A ring is wanted to close the output end of our robot's large joint and clamp its gear unit. Zero is the gear unit's front face; plus points outward.

The gear unit is 110 mm across, with twelve holes for M4 screws on a 102 circle. These screws run through your ring and the gear into the housing, and pull about 3 kN each. The housing's mouth ends at +4, bored 110.3 and 116 outside.

The output turns inside your ring on an 85 mm diameter (88 mm up to +1), sealed by an 85 × 92 × 4 lip seal. Its flange starts at +14, and a spanner needs at least 5 mm in front of that. A rubber dust band runs on a flat face at +7, around 57 radius. A thin cover ring reaches from the flange down to +7.6 and must not touch. It is at least 112.2 inside up to +8.3, but only about 111 above that, so your ring must end short of +8.3.

IP54; 4,500 a year.

The clamping force must land on the gear, not on the housing. The ring's shoulder therefore stops at +4.3, 0.3 mm short of the housing's mouth, and sealant fills that gap. A 110.2 mm pilot centres the ring in the bore.

It is 8 mm thick, which leaves 6 mm for the spanner and 0.3 mm to the narrow part of the cover ring. The screw heads are sunk 4.2 mm, with 3.8 mm of metal below them. Each 7 mm head bears out to 6.53 mm, round a 4.5 mm hole. It then presses with 3,000 N on 17.6 mm², or 170 MPa, about 60% of the yield of 6061-T6.

The counterbores are only 7.5 mm wide. At 8 mm they would leave 0.1 mm of the pilot's wall; now it is 0.35.

Inside, a 92 mm seat holds the seal against a small shoulder. Outside, the last millimetre steps down to 111.6, clear of the cover ring, and the step's face is the band's track. The ring is turned from tube, drilled and anodised.

The part in build123d (millimetres):

```python
"""Large front ring. The gear unit's front face lies at z = -59.5, and outward is -z."""

import math
from types import SimpleNamespace as Sizes
from build123d import *

SHOULDER_HEIGHT = 121.5
SHOULDER_STEP = 140.5
UPPER_ARM = 408
ELBOW_STEP = 121.5
FOREARM = 376
POSE = (129.5, 16, -106.5, 105, 98.5, -103)  # J1 to J6, from the upright pose
EASY = 0.1  # pilots that are joined by hand
ALIGN = 0.15  # free all round the reducer, which is centred on its cam before it is clamped
FLOAT = 0.5  # each way, for the inner ring of the wire tube's bearing
DRAW = 0.3  # under the front ring and the bearing cover, so that their screws clamp the reducer and the bearing
LEAD = 0.4  # lead-in chamfer
BREAK = 0.3  # on cut edges that a hand meets
THREAD = {
    2: Sizes(pitch=0.4, clear=2.4, head=3.8, key=1.5, sink=4.5),
    2.5: Sizes(pitch=0.45, clear=2.9, head=4.5, key=2, sink=5),
    3: Sizes(pitch=0.5, clear=3.4, head=5.5, key=2.5, sink=6, flats=5.5, hex_high=2),
    4: Sizes(pitch=0.7, clear=4.5, head=7, key=3, sink=7.5, flats=7),
    5: Sizes(pitch=0.8, clear=5.5, flats=8, hex_high=3.5),
    6: Sizes(pitch=1, clear=6.6),
    8: Sizes(pitch=1.25, clear=8.5, head=13, key=6),
}
SNAP_RING = {  # type SW, without lugs
    17: Sizes(t=1.2, groove=16.4, wide=1.75, gap=2),
    30: Sizes(t=1.5, groove=29.2, wide=2.3, gap=3),
}
RING_SHOWN = 4  # black ring between the spanner gap and the housing
RELIEF = 0.2  # of an output flange's middle and of the tube flange in it, so that the coupling bears round its screws alone
LIP_WALL = 2
BOARD_T = 1.6
LARGE = Sizes(
    name="Large", barrel=59.5, neck=58, wall=4, room=54.9, blend=3, rim=49, rim_r=59.5, arch=(-60, -28),
    face=-79.5, port=61, lip=5, plate=6, gap=6, hub=9,
    coupling=Sizes(r=49, d=5, length=14, washer=(9, 1), eye=10, boss=4.2, clock=3, clock_at=3.5),
    ribs=Sizes(inner=17, middle=41, t=3, corner=1.8, last_spoke=45, floor=22, front_pins=[(45, 51, 2.9, 8)], rear_pins=[(42, 43, 4.6, 14), (45, 51.5, 3.6, 10), (35, 49, 2.9, 8.5)]),
    gear=Sizes(size=25, ratio=121, r=55, pitch=31.75, spline_r=42.5, spline=10, pilot=35, race=44, roller=5, bearing=19.5, brim=3.5, brim_r=45,
               bolt_r=51, bolts=12, d=4, length=40, out_r=38.5, out_angles=[22.5 * k + 11.25 for k in range(16)], out_length=20, cam=12),
    motor=Sizes(r=35, stack=25, turns=5, gap_r=25.5, bore=20, rim=2, at=-13),
    shaft=Sizes(end=25, journal=30, bore=17, key=(3, 10, 1.8), flat=1),
    bearing=(30, 42, 7), preload=(35, 41.6, 0.5, 2), carrier=6, cover=Sizes(r=33.5, bore=19.2, t=2.5, screw_r=29, screw=3, length=8),
    seals=Sizes(output=(85, 92, 4), motor=(30, 37, 4), nose=(25, 32, 4)),
    tube=Sizes(d=15.875, end=15, bore=12.5, flange=23, t=2.5, screw_r=19, screw=3, length=8, bearing=(15, 21, 4)),
    deck=30, rear=Sizes(r=54, t=8, flat=45, screw_r=49, screw=4, length=16, boss=(27, 3), angles=(35, 105, 165, 195, 285, 325), slot_r=31.5, slot_w=12, slot_at=180, slot_span=48),
    brake=Sizes(tip=20.5, plates=34, spring=(33, 0.46, 6), guide=(8, 8), over_guide=2.5, at=75),
    solenoid=Sizes(long=20, wide=16, high=15, coil=12.4, pin=5, stroke=2, core=10, spring=(1.7, 2.1, 6), holes=((5, 5.5), (15, -5.5))),
    dowels=Sizes(r=49, angles=(120, 255), length=30),
    posts=Sizes(r=47, angles=(45, 135, 225, 315), d=4, lower=20, upper=15, stud=6, socket=8, screw=8),
    board=54, window=20,
    sockets=Sizes(port_power=(29, -2, 0), tube_power=(-9, 32, 286), port_bus=(38, 14, 0), tube_bus=(4, 28, 90), motor=(-35, -16.5, 90), hall=(-39, 22, 180), brake=(-9, 45, 90)),
    leads=Sizes(r=30, motor_at=186, hall_at=162, pitch=2.8, motor=68, hall=66, brake=45, tube=145, tube_power=31, tube_bus=39, port_power=38, port_bus=50),
    cap=Sizes(top=84, seat=3, well=4.75),
)
SMALL = Sizes(
    name="Small", barrel=39, neck=37.5, wall=3, room=35.8, blend=3.5, rim=31, rim_r=39.5, arch=(-42, -26),
    face=-60.5, port=42, lip=4, plate=5, gap=5, hub=8.5,
    coupling=Sizes(r=31, d=3, length=10, washer=(6, 0.5), eye=7, boss=3.2, clock=2.5, clock_at=2.5),
    ribs=Sizes(inner=10.5, middle=25.5, t=2, corner=1, last_spoke=67.5, floor=14, front_pins=[(54, 30.8, 5.4, 5.5)], rear_pins=[]),
    gear=Sizes(size=14, ratio=101, r=35, pitch=17.8, spline_r=25, spline=6, pilot=19.3, race=26.8, roller=3.5, bearing=14, brim=2.5, brim_r=28,
               bolt_r=32, bolts=8, d=3, length=30, out_r=22, out_angles=[90 * k + a for k in range(4) for a in (30, 60)], out_length=16, cam=9),
    motor=Sizes(r=25, stack=14, turns=4, gap_r=17.5, bore=13, rim=1.6, at=-11),
    shaft=Sizes(end=15, journal=17, bore=10.3, key=(2, 8, 1.2), flat=0.5),
    bearing=(17, 26, 5), preload=(21.4, 25.6, 0.3, 1.4), carrier=5, cover=Sizes(r=23.5, bore=11.6, t=2, screw_r=20, screw=2, length=6),
    seals=Sizes(output=(50, 56, 3), motor=(17, 23, 3), nose=(15, 19, 3)),
    tube=Sizes(d=9.525, end=8, bore=6.2, flange=14, t=2, screw_r=11.3, screw=2, length=6, bearing=(8, 12, 3.5)),
    deck=19, rear=Sizes(r=34, t=7, flat=28, screw_r=30, screw=3, length=12, boss=(21, 0), angles=(35, 157.5, 202.5, 325), slot_r=20.2, slot_w=8, slot_at=180, slot_span=50),
    brake=Sizes(tip=13.3, plates=21, spring=(19.5, 0.22, 4.5), guide=(7, 5), over_guide=1.5, at=105),
    solenoid=Sizes(long=14, wide=12, high=12, coil=9.4, pin=5, stroke=1.6, core=7, spring=(1.7, 2.1, 4.5), holes=((3.5, 4.4), (10.5, -4.4))),
    dowels=Sizes(r=29.5, angles=(79, 252), length=24),
    posts=Sizes(r=30, angles=(60, 180, 300), d=3, lower=15, upper=12, stud=6, socket=6, screw=6),
    board=34, window=14,
    sockets=Sizes(port_power=(22, -13.5, 90), tube_power=(-18, 20.5, 311), port_bus=(23.5, 10, 0), tube_bus=(-2, 21, 90), motor=(-17, -18, 145), hall=(-23, 11, 180), brake=(-7, 25, 90)),
    leads=Sizes(r=20.5, motor_at=197, hall_at=163, pitch=1.6, motor=45, hall=47, brake=30, tube=111, tube_power=26, tube_bus=33, port_power=40, port_bus=45),
    cap=Sizes(top=61, seat=2, well=3.6),
)
BRAKE = Sizes(teeth=3, free=80, t=1.9, lining=0.8, plate=0.91, turns=5, clear=0.4, nose=0.5, floor=2, frame=1.2, collar=(3, 2))  # free: degrees through which the pin may drop between two teeth
ENCODER = Sizes(output=14.5, output_read=11.24, output_gap=1.3, motor=(15.5, 19), motor_read=17.19, motor_gap=1.5, t=1.7, hub=3.2, screw=(2, 3), angles=(135, 225))  # gaps: under the board
SEAM = Sizes(step=1, t=0.9, grip=0.3, belly=0.6, clear=0.3, split=1.2, stretch=0.4, squeeze=0.2, band=1.7, foot=1.3, lip=(1.2, 1), tip=0.4)  # the ring and the band's lips
CARRIER_PILOT = 3
for m in (LARGE, SMALL):  # the stack along a module's axis, from the output face to the cap
    m.spigot = m.neck - LIP_WALL
    m.grip = m.plate + m.coupling.washer[1]
    m.ring = m.face + m.plate + m.gap
    m.end = m.ring + RING_SHOWN
    m.seam = m.plate + m.gap + SEAM.step - m.lip  # width of the groove between a port's lip and the shoulder opposite
    m.tube_face = m.face + RELIEF
    m.tube_seat = m.tube_face + m.tube.t
    m.spline = m.face + m.hub
    m.inner = m.spline + m.gear.spline
    m.outer = m.inner + 1
    m.brim = m.outer + m.gear.bearing
    m.front = m.brim + m.gear.brim
    m.seat = m.front + m.carrier
    m.sunk = m.gear.d + 0.2
    m.gear.angles = [(k + 0.5) * 360 / m.gear.bolts for k in range(m.gear.bolts)]
    m.cam = m.spline + 1.5
    m.key_at = m.cam + m.gear.cam / 2
    m.nose_seal = m.spline - 1.5 - m.seals.nose[2]
    m.nose = m.nose_seal - 0.3
    m.front_bearing = m.seat - 2.5 - m.bearing[2]
    m.snap_ring = m.front_bearing - SNAP_RING[m.shaft.journal].t
    m.motor_seal = m.snap_ring - 1 - m.seals.motor[2]
    m.pilot = m.seat + CARRIER_PILOT
    m.cover_top = m.pilot + DRAW + m.cover.t
    m.stator_top = m.motor.at + m.motor.stack
    m.top = m.deck + m.rear.t
    m.pin = m.deck + BRAKE.floor + m.solenoid.high / 2
    m.wheel = m.pin - BRAKE.t / 2
    m.linings = (m.wheel - BRAKE.lining, m.wheel + BRAKE.t)
    m.plates = (m.linings[0] - BRAKE.plate, m.linings[1] + BRAKE.lining)
    m.wheel_clip = m.plates[1] + BRAKE.plate
    m.spring = m.plates[0] - m.brake.spring[2]
    m.rear_bearing = m.spring - m.bearing[2]
    m.brake.root = m.brake.tip - m.solenoid.stroke
    m.chamber = m.brake.tip + BRAKE.clear + BRAKE.nose  # radius of the wall round the brake wheel
    m.wall_top = m.pin + m.brake.guide[0] / 2 + m.brake.over_guide
    m.board_at = m.top + m.posts.lower
    m.track = m.board_at - ENCODER.output_gap
    m.output_hub = m.track - ENCODER.t - ENCODER.hub
    m.tail = m.output_hub - FLOAT
    m.motor_hub = m.tail - ENCODER.hub
    m.flat_from = m.plates[0] - 1.5
    m.tube_shoulder = m.tail - m.tube.bearing[2] - FLOAT
    m.post_top = m.board_at + BOARD_T + m.posts.upper
PLATE = Sizes(t=9.53, wide=345, front=98, centre=45, edge=0.5, hole=9, sink=18.5, hole_r=70, hole_angles=(25, 90, 155, 205, 270, 335))  # let into the table top
FLIP = Rot(180, 0, 0)


def polar(r, degrees):
    return r * math.cos(math.radians(degrees)), r * math.sin(math.radians(degrees))


def circle_of(r, angles, z=0):
    return [Pos(*polar(r, a), z) * Rot(0, 0, a) for a in angles]


def chamfered(points):
    """A closed outline of (r, z) corners; a third number chamfers its corner."""
    out = []
    for k, (r, z, *size) in enumerate(points):
        for other in (points[k - 1], points[(k + 1) % len(points)]) if size else ():
            share = size[0] / math.hypot(other[0] - r, other[1] - z)
            out.append((r + (other[0] - r) * share, z + (other[1] - z) * share))
        if not size:
            out.append((r, z))
    return out


def half_section(points):
    return Face(Wire.make_polygon([(r, 0, z) for r, z in chamfered(points)]))


def port_plane(m):
    """The side port's face; its x points to the cap."""
    return Plane((m.port, 0, 0), x_dir=(0, 0, 1), z_dir=(1, 0, 0))


def front_ring_profile(m):
    seal, clear, step, pilot = m.seals.output[1] / 2, m.gear.spline_r + 0.5, m.spigot - 0.2, m.gear.r + ALIGN - EASY / 2
    return [(clear, m.ring), (step, m.ring), (step, m.ring + SEAM.step), (m.neck, m.ring + SEAM.step, 0.3), (m.neck, m.end - DRAW, BREAK), (pilot, m.end - DRAW),
            (pilot, m.outer, LEAD), (seal, m.outer, LEAD), (seal, m.ring + 1.2), (clear, m.ring + 1.2)]


def port_of(module, m):
    return module * port_plane(m).location


def on_output(output, m):
    """The module whose side port is screwed to this output flange."""
    return output * Pos(0, 0, m.face) * port_plane(m).location.inverse()


BASE = Pos(0, 0, PLATE.t)
OUT1 = BASE * Pos(0, 0, SHOULDER_HEIGHT) * Rot(0, 0, 90)
J1 = OUT1 * Rot(0, 0, POSE[0])
OUT2 = port_of(J1, LARGE) * Pos(0, 0, SHOULDER_STEP - LARGE.port)
J2 = OUT2 * Rot(0, 0, POSE[1])
J3 = J2 * Pos(UPPER_ARM, 0, 0) * Rot(0, 0, 180)
OUT3 = J3 * Rot(0, 0, 180 + POSE[2])
J4 = OUT3 * Pos(FOREARM, 0, -ELBOW_STEP) * Rot(0, 180, 0)
OUT4 = J4 * Rot(0, 0, POSE[3])
J5 = on_output(OUT4, SMALL)
OUT5 = J5 * Rot(0, 0, POSE[4])
J6 = on_output(OUT5, SMALL)
OUT6 = J6 * Rot(0, 0, POSE[5])
HOUSINGS, OUTPUTS = [J1, J2, J3, J4, J5, J6], [OUT1, OUT2, OUT3, OUT4, OUT5, OUT6]
COLLARS = [port_of(J2, LARGE), port_of(J3, LARGE)]
FITTING_AT = port_of(J4, SMALL)
LARGE.housings, LARGE.outputs, SMALL.housings, SMALL.outputs = HOUSINGS[:3], OUTPUTS[:3], HOUSINGS[3:], OUTPUTS[3:]
LARGE.seams = [out * Pos(0, 0, LARGE.face) for out in LARGE.outputs] + COLLARS
SMALL.seams = [out * Pos(0, 0, SMALL.face) for out in SMALL.outputs] + [FITTING_AT]
L = LARGE
m = L

with BuildPart() as ring:
    revolve(half_section(front_ring_profile(m)), Axis.Z)
    with Locations(*[p * FLIP for p in circle_of(m.gear.bolt_r, m.gear.angles, m.ring)]):
        CounterBoreHole(THREAD[m.gear.d].clear / 2, THREAD[m.gear.d].sink / 2, m.sunk)

result = ring.part
```
